This is the face of a finger that holds an uncured tyre by its upper bead. Six fingers share a 20 kg tyre, and the soft rubber mustn't be nicked. 600 a year.

Heights are from the finger's lower pivot; "out" is the distance from that pivot, away from the chuck's axis.

The jaw is screwed to a metal bar, 46 mm wide, whose face is 23 mm out and runs from −118 to 342 mm. The bar has M4 threads at −104 and 29 mm, and slotted holes for M4 screws from behind at 322 mm, all 17 mm either side of centre.

The bead rests at 360 ± 5 mm and is pressed outward with 40 N; a knock can add 100 N. Bead diameters run from 356 to 559 mm. The pivot moves between radius 103 mm, where the smallest bead must pass down over the whole jaw, and 247 mm. The lower bead hangs 200 mm or more below and should stay free.

Nylon is softer than metal, but with sharp edges it would still nick the bead: a flat face 46 mm wide touches a round bead only at its two side edges, with a gap of 1 to 1.5 mm in the middle. So both edges are rounded, which also brings the gap down to 0.7 to 1.1 mm. The rounding is 3 mm from 50 mm up and over the tip, and 1 mm below that, where the countersinks come within 1.5 mm of the edge. The two meet in a small step, 10 mm further in than the tip, where no bead rests. Apart from the rounding, the side profile is the same across the full 46 mm, so each jaw is routed on its side from a cast strip. A rounding cutter then follows the edges of one side, and of the other once the jaw is turned over.

A shoulder carries the bead: it reaches 68 mm out and slopes gently from 361 mm down to 358, with a 10 mm radius at its root. Above it a tip, about 45 mm out, presses inside the bead. Folded, the smallest bead leaves room to 73 mm out, so the shoulder passes with 5 mm to spare. Spread, the largest bead needs the tip only 32 mm out.

From 160 mm down the face stays within 44 mm, behind the tip, so the lower bead hangs free. The shank there is 11 mm thick at its thinnest.

Countersunk holes at −104 and 29 mm bring the screw heads flush with the face. At 322 mm, blind M4 threads in the back leave the gripping side whole. With the jaw fixed only at its lower end, it can grow upward.

The part in FreeCAD (millimetres):

```python
"""Jaw. Drawn on its side: x outward, y up."""

import math

import FreeCAD as App
import Part
from FreeCAD import Vector

FINGER_W = 46
SPINE_X = 15
SPINE_T = 8
SPINE_LOW = -118
JAW_X = SPINE_X + SPINE_T
JAW_SCREW_Y, JAW_FACE_SCREW_ZS, JAW_BACK_SCREW_Z = 17, (-104, 29), 322
JAW_OUTLINE = [(JAW_X, SPINE_LOW, 0), (34, SPINE_LOW, 2), (34, 60, 30), (44, 102, 20), (40, 150, 60), (49, 245, 200), (68, 342, 10), (68, 357, 4), (45, 363, 10),
               (44, 395, 5), (19, 395, 5), (19, 366, 0), (29, 358, 7), (JAW_X, 345, 0)]  # the edges' rounding ends at the tip's square back corner
EDGE_Z, EDGE_LOW_R, EDGE_HIGH_R = 50, 1, 3  # the side edges are rounded more from this height up, where the bead touches
PITCH = {3: 0.5, 4: 0.7, 5: 0.8, 6: 1, 8: 1.25, 12: 1.75}
CLEAR = {3: 3.4, 4: 4.5, 5: 5.5, 6: 6.6, 8: 9, 12: 13}


def rounded(points):
    """A polygon through (x, y, corner radius)."""
    corners = [Vector(x, y, 0) for x, y, radius in points]
    arcs = []
    ends = []
    for i, (x, y, radius) in enumerate(points):
        corner = corners[i]
        if not radius:
            arcs.append(None)
            ends.append((corner, corner))
            continue
        back = (corners[i - 1] - corner).normalize()
        ahead = (corners[(i + 1) % len(corners)] - corner).normalize()
        half = back.getAngle(ahead) / 2
        start = corner + back * (radius / math.tan(half))
        end = corner + ahead * (radius / math.tan(half))
        middle = corner + (back + ahead).normalize() * (radius / math.sin(half) - radius)
        arcs.append(Part.Arc(start, middle, end).toShape())
        ends.append((start, end))
    edges = []
    for i, arc in enumerate(arcs):
        edges.append(Part.LineSegment(ends[i - 1][1], ends[i][0]).toShape())
        if arc:
            edges.append(arc)
    return Part.Face(Part.Wire(edges))


def blind_thread(d, depth, point, way):
    """A tapped hole from a point along way, drilled three pitches deeper."""
    hole = Part.makeCylinder(d / 2, depth, point, way)
    return hole.fuse(Part.makeCylinder((d - PITCH[d]) / 2, depth + 3 * PITCH[d], point, way))


def countersunk(d, depth, point, way):
    """A clearance hole from a point along way for an ISO 10642 head."""
    hole = Part.makeCylinder(CLEAR[d] / 2, depth, point, way)
    return hole.fuse(Part.makeCone(1.12 * d, d / 2, 0.62 * d, point, way))


def soft_edged(way, radius):
    """The jaw above (1) or below (-1) EDGE_Z. From one edge on each side, the rounding runs on along the smooth outline."""
    profile = rounded(JAW_OUTLINE).translated(Vector(0, 0, -FINGER_W / 2))
    piece = profile.extrude(Vector(0, 0, FINGER_W))
    piece = piece.common(Part.makeBox(1000, 1000, 1000, Vector(-500, EDGE_Z + way * 500 - 500, -500))).Solids[0]
    edges = []
    for k in (1, -1):
        near = Part.Vertex(JAW_OUTLINE[1][0], EDGE_Z + way, k * FINGER_W / 2)
        edges.append(min(piece.Edges, key=lambda e: e.distToShape(near)[0]))
    return piece.makeFillet(radius, edges)


face = JAW_OUTLINE[1][0]
jaw = soft_edged(-1, EDGE_LOW_R).fuse(soft_edged(1, EDGE_HIGH_R)).removeSplitter()
for k in (1, -1):
    for z in JAW_FACE_SCREW_ZS:
        jaw = jaw.cut(countersunk(4, face - JAW_X, Vector(face, z, k * JAW_SCREW_Y), Vector(-1, 0, 0)))
    jaw = jaw.cut(blind_thread(4, 14, Vector(JAW_X, JAW_BACK_SCREW_Z, k * JAW_SCREW_Y), Vector(1, 0, 0)))

result = jaw.removeSplitter()
Part.show(result)
```
